- Closes the end of a stand leg on a 3-tonne measuring machine and takes the screw of a levelling foot.
- Leg: mild steel square tube, 101.6 outside, wall 4.76, outer corner radius about 7. Datum: the tube's axis and its end face.
- Foot: M20 x 2.5 screw on the axis, square to the end face, with a locknut 30 across flats against the plate.
- Load: machine and work weigh 4,200 kg on four feet. On an uneven floor two opposite feet may carry it all, so 21 kN presses along the screw.
- Two of the six in each machine sit on posts and hold the same foot upside down, as a stop in case the table tips.
- Indoors, painted with the stand.
- 900 a year.

The screw pushes 21 kN into the middle of a plate that is held round its edge, so bending sets the thickness. I treat it as a beam across the tube's 92 mm opening, weakened by the 20 mm hole: 21,000 x 92 / 4 over 81.6 x 19.05² / 6 gives 98 N/mm². S235 of this thickness yields at 225. In 12.7 plate the stress would be 220 against a yield of 235, too close.

At 19.05 the thread is also nearly one diameter long, so the screw needs no welded nut behind it.

The outline is the tube's own, 101.6 square, with corners of R8. Nothing sticks out past the leg, and the plate can be lined up by its sides for welding. It is laser-cut from mild steel, which welds readily to the tube, and the hole is tapped right through. Paint comes after welding, with the thread masked.

The model, in OpenSCAD:

```openscad
// Foot plate.

$fn = 96;

TUBE = 101.6;
FOOT_PLATE = 19.05;
CORNER = 8;
BORE = 20;  // M20
eps = 0.01;

module rounded_square(side, radius) {
    offset(r = radius)
        square(side - 2 * radius, center = true);
}

difference() {
    linear_extrude(FOOT_PLATE)
        rounded_square(TUBE, CORNER);
    translate([0, 0, -eps])
        cylinder(d = BORE, h = FOOT_PLATE + 2 * eps);
}
```
